This part closes the underside of a benchtop syringe pump of up to 5.5 kg and carries its 250 g power supply. From a point midway across the case and 54 mm in front of its back (x right, y back), the flat underside reaches x ±140 and y −127 to 51, is open from y −104 to 33 between side walls at x ±138.5, and has M3 threads at x −80, 0 and 80, y −111 and 43; the supply covers x −10 to 94 on 5 mm spacers, with M3 threads at x 3 and 81, y −50 and −10, and four 16 mm rubber feet, 6 mm high, stick on at x ±122, y −107 and 39. Air must enter below the motor at x −110 to −70 without admitting a 2.5 mm probe, on benches that get wet and are wiped with 70% ethanol; we build 400 a year.

A flat plate is enough here, as the case's lips and side walls support it all round. It is laser-cut from 1.5 mm stainless 304, which stands wet benches and ethanol, and belt-polished to take off the burr where fingers lift the pump.

At 277 × 168 mm it ends flush with the side walls and laps the lips by 14 mm in front and 17 mm behind. The feet therefore sit largely under the lips, and the 13 N on each (5.5 × 9.81 / 4) goes up into the case and hardly bends the plate.

All ten screw holes are 4 mm. That gives an M3 screw 0.5 mm all round to find its thread in the folded case or the supply, and its 5.7 mm head still covers the hole. Twelve slots of 2 × 40 mm let in air at the left, clear of the supply and the feet. The corners have a 3 mm radius.

The part in FreeCAD (millimetres):

```python
"""Floor."""

import FreeCAD as App
import Part
from FreeCAD import Vector

CLEAR = {3: 3.4, 4: 4.5, 5: 5.5}


def pattern(us, vs):
    return [(u, v) for u in us for v in vs]


WIDTH = 280
SHEET = 1.5
SIDE_INSET = 1.5
LIP_FRONT, LIP_BACK = -104, 33  # edges of the turned-under lips
FLOOR_W, FLOOR_FRONT, FLOOR_BACK = WIDTH - 2 * SIDE_INSET, LIP_FRONT - 14, LIP_BACK + 17
FLOOR_HOLES = pattern((-80, 0, 80), (FLOOR_FRONT + 7, FLOOR_BACK - 7))
VENT_W, VENT_L = 2, 40  # under 2.5 wide for IP31
FLOOR_VENTS = pattern(range(-120, -79, 8), (-70, -10))
SUPPLY_AT = (42, -30)
SUPPLY_HOLES = pattern((-39, 39), (-20, 20))
SUPPLY_SCREWS = [(SUPPLY_AT[0] + x, SUPPLY_AT[1] + y) for x, y in SUPPLY_HOLES]


def vent(x, y):
    """A slot along y, centred on (x, y)."""
    r = VENT_W / 2
    h = VENT_L / 2 - r
    a, b = Vector(x + r, y - h, 0), Vector(x + r, y + h, 0)
    c, d = Vector(x - r, y + h, 0), Vector(x - r, y - h, 0)
    wire = Part.Wire([
        Part.LineSegment(a, b).toShape(),
        Part.Arc(b, Vector(x, y + h + r, 0), c).toShape(),
        Part.LineSegment(c, d).toShape(),
        Part.Arc(d, Vector(x, y - h - r, 0), a).toShape(),
    ])
    return Part.Face(wire).extrude(Vector(0, 0, SHEET))


floor = Part.makeBox(FLOOR_W, FLOOR_BACK - FLOOR_FRONT, SHEET, Vector(-FLOOR_W / 2, FLOOR_FRONT, 0))
floor = floor.makeFillet(3, [e for e in floor.Edges if e.BoundBox.ZLength > SHEET / 2])

cuts = [
    Part.makeCylinder(CLEAR[3] / 2 + 0.3, SHEET, Vector(x, y, 0))
    for x, y in FLOOR_HOLES + SUPPLY_SCREWS
]
cuts += [vent(x, y) for x, y in FLOOR_VENTS]
floor = floor.cut(cuts)

result = floor
Part.show(result)
```
